This body fills the 36.5 mm gap between a drone's centre and starboard outer wings (360 chord, 51 deep) and carries two rotor arms. Positions in mm: aft of leading edge / above chord line.

- Arms: 30 mm tubes, one forward, one aft, on a level axis 8 below the leading edge; the chord line falls 2° aft. Rotors 332 ahead and 640 aft push up with 90 N each.
- Arm pins: 6 mm, at 30 and 322 aft, 8 above the arms' axis, square to rotor axes that lean 5° inward.
- Inboard plywood rib: 12 mm spigots, 10 long, tapped M4, at 58/17 and 203/12; hand screws enter from outboard.
- Passing through: a 25 mm tube at 125/11, an 8 mm pin at 245/8.
- Plugs: 36 × 12 inboard at 88/10; 18 × 9 outboard at 178/10. Leads run between them and into both arms.
- -10 to 35 °C.
- 60 a year.

So many seats at two angles, with a passage for leads inside, would take many set-ups to machine. The body is sintered in PA12, and the seats that need it are then bored to size.

It is 36 mm wide and 378 mm long, a little more than the wing's chord, with flat sides against the wings. The arm sockets are 78 mm deep in front and 88 mm behind. At 90 N the front tube presses on its socket with about 1.1 MPa at the worst edge. Between the sockets the body is hollow with 3 mm side walls, and a 22 mm opening behind each arm passes the leads.

Nylon grows more than plywood: about 0.00011 × 187 mm × 45 K = 0.9 mm between the front spigot and the 8 mm pin. So only the front spigot has a round seat. The rear seat and the pin's hole are slots 2 mm longer than wide, and the 25 mm tube's is 1 mm longer. Chamfered mouths help in the field.

The 18 × 9 plug's half in this body needs slip too. Glued hard into a close window at 20 °C, 120 mm behind the front spigot, it would move 0.00011 × 120 mm × 30 K = 0.4 mm at -10 °C, and the connector has only 0.2 mm of play each way. So its window is 19.2 × 10.2 mm, 0.6 mm clear all round, and the plug is bedded there in soft silicone along its two long sides only. Its ends stay free, because silicone squeezed there would be much stiffer; so the plug can shift the other 0.2 mm along the chord as it mates.

The part in CadQuery (millimetres):

```python
"""Starboard saddle, mirrored from the port one: x to port from its middle, y aft from the wing's leading edge, z up from the arms' level axis, 8 below that edge. WING_IN_SADDLE turns places on the chord line into these."""

import math
import cadquery as cq

BOND = 0.1
WING_Z = 270
INCIDENCE = 2
BOOM_Z = 262
SADDLE_W = 36
JOINER_D = 25
JOINER_Y = 125
JOINER_Z = 11
LOCK_D = 8
LOCK_Y = 245
LOCK_Z = 8
LEAD_IN = 0.8
BOOM_SPIGOTS = ((58, 17), (203, 12))
BOOM_SPIGOT_D = 12
BOOM_SPIGOT_L = 10
BOOM_SCREW = (4, 40, 16, 3.5)
SADDLE_SLIP = 2  # the rear spigot's seat and the lock pin's hole are slots, so much longer than wide: for 0.25 in the rib's pitch and 0.9 of nylon against plywood over 45 K
POWER_PLUG, SERVO_PLUG = (36, 12), (18, 9)
SERVO_ROOM = tuple(size + 1 for size in SERVO_PLUG)  # soft silicone along the long sides, free ends: the nylon moves this plug 0.4 at -10 °C, and the connector has 0.2 of play
POWER_PLUG_Y, SERVO_PLUG_Y, PLUG_Z, PLUG_L = 88, 178, 10, 12
ROTOR_LEAN = 5
ARM_D = 30
SOCKET_ENDS, ARM_PINS, ARM_PIN_D, ARM_PIN_Z = (66, 278), (30, 322), 6, 8
SADDLE = ((-12, 17.8, -17.8, 17.8, 2), (6, 18.8, -18.4, 22.5, 2.5), (28, 20, -18.6, 32, 3.6), (62, 20.5, -18, 41.5, 4.6), (135, 20.5, -15.5, 48, 5), (180, 20.5, -15.5, 46, 5), (236, 20.5, -16.5, 34, 4.5), (290, 19.8, -18, 22.5, 3.3), (330, 18.6, -18, 19, 2.4), (366, 17.8, -17.8, 17.8, 2))  # y, half width, bottom, top, fullness
sin, cos = (lambda a, f=f: f(math.radians(a)) for f in (math.sin, math.cos))


def curve(table, x):
    """The row of a table at x, on curves through its rows that never overshoot them."""
    k = min(max(sum(r[0] <= x for r in table) - 1, 0), len(table) - 2)
    h = table[k + 1][0] - table[k][0]
    t = (x - table[k][0]) / h
    row = []
    for c in range(1, len(table[0])):
        rates = [(table[i + 1][c] - table[i][c]) / (table[i + 1][0] - table[i][0]) for i in (max(k - 1, 0), k, min(k + 1, len(table) - 2))]
        p, q = (2 * a * b / (a + b) if a * b > 0 else 0 for a, b in zip(rates, rates[1:]))
        row.append((1 + 2 * t) * (1 - t) ** 2 * table[k][c] + t * (1 - t) ** 2 * h * p + t * t * (3 - 2 * t) * table[k + 1][c] + t * t * (t - 1) * h * q)
    return row


def steps(a, b, count):
    return [a + (b - a) * k / count for k in range(count + 1)]


def superellipse(angle, fullness):
    c, s = cos(angle), sin(angle)
    r = (abs(c) ** fullness + abs(s) ** fullness) ** (-1 / fullness)
    return r * c, r * s


def evenly(point, count):
    """Angles from keel to crown at which point(angle) is evenly spaced."""
    fine = steps(-90, 90, 180)
    spots = [point(a) for a in fine]
    run = [0]
    for a, b in zip(spots, spots[1:]):
        run.append(run[-1] + math.dist(a, b))
    found = [(min(sum(r <= s for r in run) - 1, 179), s) for s in steps(0, run[-1], count)]
    return [fine[i] + (s - run[i]) / (run[i + 1] - run[i]) for i, s in found]


def skinned(rows):
    """A solid, symmetric about x = 0, through half sections that run from keel to crown at rising y."""
    half = cq.Face.makeSplineApprox(rows, tol=0.05, minDeg=3, maxDeg=3)
    faces = [half, half.mirror("YZ")]
    ends = []
    for k in (0, -1):
        edges = [sorted(f.Edges(), key=lambda e: e.Center().y)[k] for f in faces]
        ends.append(cq.Face.makeFromWires(cq.Wire.assembleEdges(edges)))
    return cq.Solid.makeSolid(cq.Shell.makeShell(faces + ends)).fix()


def rod(d, start, end):
    way = cq.Vector(*end) - cq.Vector(*start)
    return cq.Solid.makeCylinder(d / 2, way.Length, cq.Vector(*start), way)


def at(place, *point):
    return (place * cq.Location(point)).toTuple()[0]


ON_SIDE = cq.Location(cq.Plane.named("YZ"))
WING_IN_SADDLE = cq.Location((0, 0, WING_Z - BOOM_Z), (1, 0, 0), -INCIDENCE)
ARM_BORE = ARM_D + 2 * BOND
SADDLE_BORES = ((JOINER_Y, JOINER_Z, JOINER_D + 0.2, SADDLE_SLIP / 2), (LOCK_Y, LOCK_Z, LOCK_D + 0.2, SADDLE_SLIP))
SADDLE_SEATS = [(y, z, BOOM_SPIGOT_D, slip) for (y, z), slip in zip(BOOM_SPIGOTS, (0, SADDLE_SLIP))]
SPIGOT_SEAT = BOOM_SPIGOT_L + 0.5
LEAN = cq.Location((0, 0, 0), (0, 1, 0), -ROTOR_LEAN)


def chord_plane(x, y, z):
    """A workplane facing +x, its own x along the chord, at a place on the chord line."""
    return cq.Workplane(cq.Plane(WING_IN_SADDLE * cq.Location((x, y, z)) * ON_SIDE))


def plug_window(size, x, y, z=PLUG_Z):
    return chord_plane(x, y, z).sketch().rect(size[0] + 2 * BOND, size[1] + 2 * BOND).vertices().fillet(2).finalize()


def saddle_hole(x, y, z, d, slip):
    """A circle, or a slot along the chord, in the saddle's plane at x."""
    plane = chord_plane(x, y, z)
    return plane.slot2D(slip + d, d) if slip else plane.circle(d / 2)


def saddle_section(y):
    w, bottom, top, fullness = curve(SADDLE, y)

    def point(angle):
        u, v = superellipse(angle, fullness)
        return w * u, (top + bottom) / 2 + (top - bottom) / 2 * v

    return [cq.Vector(round(x, 6), y, z) for x, z in map(point, evenly(point, 30))]


def make_port_saddle():
    """The band round the wing between its panels, with a socket for each rotor arm. Two thumb screws clamp it on the centre wing's spigots."""
    front, rear = SADDLE[0][0], SADDLE[-1][0]
    inside = steps(SOCKET_ENDS[0] + 2, SOCKET_ENDS[1] - 2, 6)
    half = SADDLE_W / 2

    piece = cq.Workplane(obj=skinned([saddle_section(y) for y in steps(front, rear, 60)]))
    band = cq.Workplane("XY", origin=(-half, front - 1, -50)).box(SADDLE_W, rear - front + 2, 130, centered=False)
    piece = piece.intersect(band)

    room = (
        cq.Workplane("YZ", origin=(3 - half, 0, 0))
        .spline([(y, curve(SADDLE, y)[2] - 5.5) for y in inside], parameters=list(range(len(inside))))
        .lineTo(inside[-1], -11.5)
        .lineTo(inside[0], -11.5)
        .close()
        .extrude(SADDLE_W - 6)
    )
    piece = piece.cut(room)

    front_bore = rod(ARM_BORE, (0, front - 1, 0), (0, SOCKET_ENDS[0], 0))
    rear_bore = rod(ARM_BORE, (0, SOCKET_ENDS[1], 0), (0, rear + 1, 0))
    piece = piece.cut(front_bore).cut(rear_bore)
    for y in SOCKET_ENDS:
        piece = piece.cut(rod(22, (0, y - 4, 0), (0, y + 4, 0)))

    for holes, wall, side, depth in ((SADDLE_BORES, 2.4, 1, SADDLE_W + 1), (SADDLE_SEATS, 2, -1, SPIGOT_SEAT)):
        for y, z, d, slip in holes:
            boss = saddle_hole(2 - half, y, z, d + 2 * wall, slip).extrude(SADDLE_W - 4)
            piece = piece.union(boss.cut(front_bore))
            piece = piece.cut(saddle_hole(side * half, y, z, d, slip).extrude(-side * depth))
            rims = [saddle_hole(side * (half + out), y, z, d + 2 * (LEAD_IN + out), slip).val() for out in (1, -LEAD_IN)]
            piece = piece.cut(cq.Solid.makeLoft(rims, True))

    for y, z, _, slip in SADDLE_SEATS:
        piece = piece.cut(saddle_hole(0, y, z, BOOM_SCREW[0] + 0.5, slip).extrude(half + 1, both=True))

    for size, y, side in ((POWER_PLUG, POWER_PLUG_Y, -1), (SERVO_ROOM, SERVO_PLUG_Y, 1)):
        piece = piece.cut(plug_window(size, side * (half + 1), y).extrude(-side * (PLUG_L + 2)))

    for y in ARM_PINS:
        piece = piece.cut(rod(ARM_PIN_D + BOND, at(LEAN, -SADDLE_W, y, ARM_PIN_Z), at(LEAN, SADDLE_W, y, ARM_PIN_Z)))
    return piece


result = make_port_saddle().mirror("YZ")
```
